The rear end of a servo motor needs a removable cover over its encoder, proof against dust and splashed coolant. It closes on a rim with an octagonal outline, a 96 mm square with 11 mm bevels. From that joint face the encoder, 56 mm in diameter, reaches 34 mm back, and its cable bends out to 46 mm. The rim has four M4 threads, 10 mm deep, on a 106 mm circle on the diagonals, and two 3 mm pins that stand out 5 mm at 42.8 mm above and below the axis. A flat gasket 1 mm thick lies between and should end up 0.8 mm thick. Fitters take the cover off with the motor in place, from the rear. Production is 5,000 a year, and the motor has room for a cover up to 80 mm long.

A deep tub with thin walls and hardly any machining is work for pressure die casting, in A380. Walls are 3.5 mm at the rim, and the end is 3.2 mm. The outside leans 0.7° and the inside 1.3°, so it leaves the die.

At 52 mm long it has 48.8 mm of depth inside, nearly 3 mm more than the cable's bend needs.

Screws through the full length would be over 50 mm long. Instead, cored wells in the corners bring the heads to 7 mm from the joint, so M4 x 16 screws do, with 9 mm in the thread.

Only the joint side is machined. A step 0.8 mm deep takes the gasket, and the metal land outside it meets the rim. That sets the squeeze at 20%, however hard the fitter tightens. The pin holes are 3.2 mm, loose enough to lift off by hand.

CAD program (CadQuery, mm):

```python
"""Encoder cover. The joint face is z = 0, and z points to the motor's drive end, so the cover reaches back toward -z; y is up."""

from math import cos, radians, sin, sqrt, tan
import cadquery as cq

FRAME, BEVEL = 96, 11
COVER_L = 52
SEAM = 0.4  # chamfer at each joint
COVER_STOCK = 0.6
CAST_R = 1.5
DOWEL_LOOSE_D = 3.2
DOWEL_HOLE_L = 6.5
THREADS = {2.5: (0.45, 2.05, 2.9), 3: (0.5, 2.5, 3.4), 4: (0.7, 3.3, 4.5), 5: (0.8, 4.2, 5.5), 6: (1, 5, 6.6)}
DRILL_POINT = 140
CBORE_D = 7.6  # for M4 socket heads
COVER_WALL, COVER_END, COVER_EDGE_R, COVER_DRAFT_OUT, WELL_DRAFT = 3.5, 3.2, 1, 0.7, 1.3
COVER_SCREW_CIRCLE = 106
COVER_GRIP = 7
COVER_BOSS_R = 5.4
COVER_DOWEL_Y, DOWEL_BOSS_R = 42.8, 3.4
COVER_GASKET_ROOM = 0.8
COVER_LAND = 1
COVER_STEP_R = 6


def polar(r, angle):
    return r * cos(radians(angle)), r * sin(radians(angle))


def circle_of(d, count, start):
    return [polar(d / 2, start + 360 * k / count) for k in range(count)]


def lean(depth, draft):
    return abs(depth) * tan(radians(draft))


COVER_SCREWS = circle_of(COVER_SCREW_CIRCLE, 4, 45)
COVER_DOWELS = circle_of(2 * COVER_DOWEL_Y, 2, 90)


def outline_points(inset=0):
    """The body's square with its bevels, so far inside the full size."""
    a = FRAME / 2 - inset
    b = FRAME / 2 - BEVEL - inset * tan(radians(22.5))
    return [(a, -b), (a, b), (b, a), (-b, a), (-a, b), (-a, -b), (-b, -a), (b, -a)]


def revolved(points):
    """A half section in the XZ plane, turned about z."""
    return cq.Workplane("XZ").polyline(points).close().revolve(360, (0, 0, 0), (0, 1, 0))


def post(r, z_tip, z_root, draft):
    """A drafted boss or core pin, of radius r at its tip."""
    return revolved([(0, z_tip), (r, z_tip), (r + lean(z_tip - z_root, draft), z_root), (0, z_root)])


def drilled(d, depth):
    """A blind hole down from z = 0, with the drill's point."""
    return revolved([(0, 0), (d / 2, 0), (d / 2, -depth), (0, -depth - point_of(d))])


def point_of(d):
    return d / 2 / tan(radians(DRILL_POINT / 2))


def placed(body, points):
    """Copies of a body at the given places."""
    return cq.Workplane("XY").pushPoints(points).eachpoint(lambda loc: body.val().moved(loc))


def room_points(wall, inset=0):
    """The inside of the cover: its corners are filled out to the screws."""
    a = FRAME / 2 - wall - inset
    b = (COVER_SCREW_CIRCLE / 2 - inset) * sqrt(2) - a
    return [(a, -b), (a, b), (b, a), (-b, a), (-a, b), (-a, -b), (-b, -a), (b, -a)]


def hollow(z_open, z_floor, wall, draft):
    """That room with its draft, and a radius in its corners and round its floor."""
    return (
        cq.Workplane("XY", origin=(0, 0, z_open))
        .polyline(room_points(wall)).close()
        .workplane(offset=z_floor - z_open)
        .polyline(room_points(wall, lean(z_floor - z_open, draft))).close()
        .loft(ruled=True)
        .edges("not >Z").fillet(CAST_R)
    )


def cover_casting():
    floor_z = COVER_END - COVER_L
    return (
        cq.Workplane("XY", origin=(0, 0, COVER_STOCK))
        .polyline(outline_points()).close()
        .workplane(offset=-COVER_L - COVER_STOCK)
        .polyline(outline_points(lean(COVER_L, COVER_DRAFT_OUT))).close()
        .loft(ruled=True)
        .edges("<Z").fillet(COVER_EDGE_R)
        .cut(hollow(COVER_STOCK, floor_z, COVER_WALL, WELL_DRAFT))
        .union(placed(post(DOWEL_BOSS_R, COVER_STOCK, floor_z - 1, WELL_DRAFT), COVER_DOWELS))
        # the screws' heads lie in cored wells
        .union(placed(post(COVER_BOSS_R, COVER_STOCK, floor_z - 1, COVER_DRAFT_OUT + 0.3), COVER_SCREWS))
        .cut(placed(post(CBORE_D / 2, -COVER_GRIP, -COVER_L - 1, WELL_DRAFT), COVER_SCREWS))
    )


# the joint face is machined to z = 0
stock = cq.Workplane("XY").box(2 * FRAME, 2 * FRAME, 2 * COVER_STOCK, centered=(True, True, False))
cover = cover_casting().cut(stock)
rim = cover.faces(">Z").val().outerWire().Edges()
cover = cover.newObject(rim).chamfer(SEAM)

gasket_points = outline_points(SEAM + COVER_LAND)
gasket_outline = cq.Sketch().polygon(gasket_points + gasket_points[:1]).vertices().fillet(COVER_STEP_R)

cover = (
    cover.cut(cq.Workplane("XY").placeSketch(gasket_outline).extrude(-COVER_GASKET_ROOM))
    .copyWorkplane(cq.Workplane("XY"))
    .pushPoints(COVER_SCREWS)
    .hole(THREADS[4][2], COVER_GRIP + 1)
    .cut(placed(drilled(DOWEL_LOOSE_D, DOWEL_HOLE_L), COVER_DOWELS))
)

result = cover
```
